- Removable panel between the two runs of a scraper belt on a 60 degree incline. Taken out, it gives access to the loaded lower run.
- Places are along the incline from its lower end, and across from the middle.
- Two ledges carry it, 295 to 345 mm from the middle, with M6 threads at 310 mm across, 445 and 865 mm along.
- Neighbouring panels end at 390 mm and start again at 1,021 mm.
- It comes out upward through an opening 664 mm wide, between scrapers spaced 630 mm apart. One person must manage it, with screw-in M8 grips.
- The returning belt's lowest parts pass 7 mm above the level of the ledges.
- Worst load: a chip wedged under a scraper drags it along the incline with 6.35 kN.
- Coolant and sharp chips run down it.
- 60 a year.

Only 7 mm lie between ledge and belt, so the panel is flat plate with nothing standing on it. At 5 mm thick it leaves 2 mm for the belt. S235, laser-cut and painted, is enough.

It measures 660 x 629 mm. The width leaves 2 mm a side in the opening and still rests 35 mm on each ledge. The length leaves 1 mm to each neighbour. The weight is 0.66 x 0.629 x 0.005 m x 7,850 = 16 kg, which one person can tilt out end first between two scrapers.

Four countersunk M6 screws hold it, their heads flush so that chips sliding down find no edge. If a wedged chip drags the panel, they share 6.35 kN: 6,350 / (4 x 20.1 mm²) = 79 MPa in shear.

Two M8 threads for the grips lie at mid-length, 250 mm either side of the middle, so the panel hangs in balance. The grips are unscrewed again before the belt runs.

CAD program (build123d, mm):

```python
"""Incline deck."""

from build123d import *

SIDES = (-1, 1)
HALF = 390
WALL_T = 5
INSIDE = HALF - WALL_T
GUIDE_TO = 1640
SHIELD_W = 53
DECK_T = 5
DECK_PLAY = 2
DECK_PANELS, DECK_GRIP, DECK_GRIP_X = [(0, 390), (391, 1020), (1021, GUIDE_TO)], 8, 250  # butted
DECK_SCREW, DECK_HOLE, DECK_SCREW_X, DECK_SCREWS = 6, 6.6, 310, [25 + 420 * k for k in range(4)]
DECK_SCREWS += [365, 1580]  # both in the neighbouring panels
DECK_SINK = 13.7


def outline(*corners):
    """A polygon; a third number rounds that corner."""
    with BuildSketch() as sketch:
        Polygon(*[c[:2] for c in corners], align=None)
        for x, y, radius in (c for c in corners if len(c) == 3):
            fillet(sketch.vertices().sort_by_distance((x, y, 0))[0], radius)
    return sketch.sketch


def drill(plane, points, d, depth):
    """Holes in the open part, from a plane along its normal."""
    with BuildSketch(plane) as sketch:
        with Locations(*points):
            Circle(d / 2)
    extrude(sketch.sketch, depth, mode=Mode.SUBTRACT)


def block(xs, ys, zs, radius=0, mode=Mode.ADD):
    """A block between limits, its upright edges rounded."""
    corners = [(xs[i], ys[k], radius)[:3 if radius else 2] for i, k in ((0, 0), (1, 0), (1, 1), (0, 1))]
    extrude(Plane.XY.offset(zs[0]) * outline(*corners), zs[1] - zs[0], dir=(0, 0, 1), mode=mode)


def deck_screws(start, end):
    return [(s * DECK_SCREW_X, along) for s in SIDES for along in DECK_SCREWS if start < along < end]


def deck_panel(start, end):
    """It weighs 16 kg at most, and lifts out between two scrapers by grips that are screwed into its two M8 holes"""
    half = INSIDE - SHIELD_W - DECK_PLAY
    with BuildPart() as deck:
        block((-half, half), (start, end), (-DECK_T, 0))
        with Locations(*deck_screws(start, end)):
            CounterSinkHole(DECK_HOLE / 2, DECK_SINK / 2, counter_sink_angle=90)
        drill(Plane.XY, [(s * DECK_GRIP_X, (start + end) // 2) for s in SIDES], DECK_GRIP, -DECK_T)
    return deck.part


result = deck_panel(*DECK_PANELS[1])
```
